- The turning tool face at the tip of a model robot. It carries no tool but should look as if it could: ISO 9409-1-125-6-M10 to scale, which is six holes on a Ø20 circle round a Ø13 recess.
- Datum: the wrist head's front face, Ø31, z forward. The tool face lies at z = 14.
- Metal hub, to be fixed in this part: Ø16 disc from z = 7 to 7.8, then Ø10 to z = 12, with two flats 8 across on the last 1.5. It has an M2.5 thread from one side at z = 9.3, for a 12 mm pan-head screw that ends 1.6 from the axis.
- A Ø4 shaft reaches z = 12.
- Fixed brake parts reach a radius of 11.7 up to z = 7, and 11 up to z = 7.5. They must be hidden.
- Load: 20 N at the face, any direction. A Ø1.5 pin, half in the head's rim, sets the zero position.
- Orange; ten a year.

The brake has to disappear inside, so the flange is a cup: Ø31 like the head, starting 0.5 mm in front of it. A hollow of radius 12.2 clears the brake's ears by 0.5. Its floor at z = 8.1 clears the pins by 0.6.

In front of the floor the resin is solid, nearly 6 mm thick. There the Ø10.05 seat for the hub is bored from the rear, with a pocket for its flats at the bottom. The rest is a print, painted orange.

The screw passes a Ø2.9 radial hole and threads into the hub, so tightening it doesn't load the resin. Its head sits in a Ø5.3 counterbore and stands about 0.6 mm proud.

The six holes are Ø1.6 and 2 deep, and the recess is 0.6 deep; with no tool to carry they need no threads. Half of a Ø1.5 notch in the rear edge takes the zero pin; the head has the other half.

CAD program (FreeCAD, mm):

```python
"""Flange. z runs forward from the A6 encoder's shoulder, which lies 4 behind the wrist head's front face: the brief's z = 0 is z = 4 here."""

import math

import FreeCAD as App
import Part
from FreeCAD import Vector

GAP = 0.5  # between painted faces that move
BOND, BORED_BOND = 0.2, 0.05  # play of a glued seat as printed, and as bored
LEAD_IN = 0.3
CLEAR = {2: 2.4, 2.5: 2.9, 3: 3.4, 4: 4.5}  # clearance holes, by thread
BARREL_R = 15.5
BARREL_FRONT = -26
MASTER_NOTCH = (1.5, 3)  # under head and flange; a pin that lies in both halves sets A6 to zero: diameter, length
FLANGE_FACE, FLANGE_SCREW_X, FLANGE_SCREW_L = -40, -35.3, 12
TOOL_CIRCLE, TOOL_RECESS = 20, 13  # ISO 9409-1-125-6-M10 to scale
FLANGE_ROOM_R, FLANGE_FLOOR = 12.2, 12.1  # the hollow that covers the A6 brake; its floor from the encoder's shoulder
FLANGE_HUB = (10, 5.3, 8, 1.5)
ENCODER_NOSE = 3.5
A6_BEARING = (4, 8, 2)
A6_NOTCH = (3.2, 0.4)
A6_ENCODER_X = -22
A6_COLLAR_L = 2.7
FLANGE_SCREW_SEAT = A6_BEARING[0] / 2 - A6_NOTCH[1] + FLANGE_SCREW_L
A6_SHAFT_AT = ENCODER_NOSE + GAP  # from the encoder's shoulder
A6_CARTRIDGE_L = A6_SHAFT_AT + 2 * A6_BEARING[2] + A6_COLLAR_L
A6_NOTCH_AT = A6_ENCODER_X - FLANGE_SCREW_X


def round_about(radius, count, turn=0, z=0):
    angles = [math.radians(turn + 360 * k / count) for k in range(count)]
    return [Vector(radius * math.cos(a), radius * math.sin(a), z) for a in angles]


def spin(profile):
    """Revolves (radius, z) corners about z."""
    points = [Vector(x, 0, z) for x, z in profile]
    face = Part.Face(Part.makePolygon(points + points[:1]))
    return face.revolve(Vector(0, 0, 0), Vector(0, 0, 1), 360)


def post(d, start, end, x=0, y=0):
    """A cylinder along z."""
    return Part.makeCylinder(d / 2, end - start, Vector(x, y, start))


def screw_post(d, start, end):
    """A cylinder along the flange screw, which points to -y."""
    return Part.makeCylinder(d / 2, end - start, Vector(0, -start, A6_NOTCH_AT), Vector(0, -1, 0))


def block(x, y, z):
    return Part.makeBox(x[1] - x[0], y[1] - y[0], z[1] - z[0], Vector(x[0], y[0], z[0]))


def seat(d, start, end):
    """A blind hole with a lead-in at its start."""
    return spin([(0, start), (d / 2 + LEAD_IN, start), (d / 2, start + LEAD_IN), (d / 2, end), (0, end)])


def hub_seat(z, hub, mouth):
    """A bored seat from mouth to the hub's shoulders, and behind it the pocket that keys the hub by its flats."""
    d, length, across, flats = hub
    shoulder = z + length - flats
    end = shoulder + flats + BOND
    half = (across + BOND) / 2
    pocket = post(d + BOND, shoulder, end).common(block((-half, half), (-d, d), (shoulder, end)))
    return [seat(d + BORED_BOND, mouth, shoulder), pocket]


r, back, face, way = BARREL_R, A6_ENCODER_X - BARREL_FRONT + GAP, A6_ENCODER_X - FLANGE_FACE, CLEAR[2.5]
flange = spin([
    (r - 2, back), (r - 0.3, back), (r, back + 0.3), (r, face - 7), (r - 0.4, face - 6.6), (r - 0.4, face - 3), (r - 0.9, face - 2.6),
    (r - 0.4, face - 2.2), (r - 0.4, face - 0.7), (r - 1.1, face), (TOOL_RECESS / 2, face), (TOOL_RECESS / 2, face - 0.6), (0, face - 0.6),
    (0, FLANGE_FLOOR), (FLANGE_ROOM_R, FLANGE_FLOOR), (FLANGE_ROOM_R, back + 4.3), (r - 2, back + 3)])

cuts = hub_seat(A6_CARTRIDGE_L, FLANGE_HUB, FLANGE_FLOOR)
cuts.append(post(A6_BEARING[0], FLANGE_FLOOR, face))
cuts += [post(1.6, face - 2, face, p.x, p.y) for p in round_about(TOOL_CIRCLE / 2, 6)]
cuts.append(screw_post(5.3, FLANGE_SCREW_SEAT - GAP, r + 1))
cuts.append(screw_post(way, 0, r + 1))
cuts.append(block((-way / 2, way / 2), (-FLANGE_ROOM_R, 0), (FLANGE_FLOOR, A6_NOTCH_AT)))
cuts.append(post(MASTER_NOTCH[0], back, back + MASTER_NOTCH[1], -r))
for tool in cuts:
    flange = flange.cut(tool)

result = flange
Part.show(result)
```
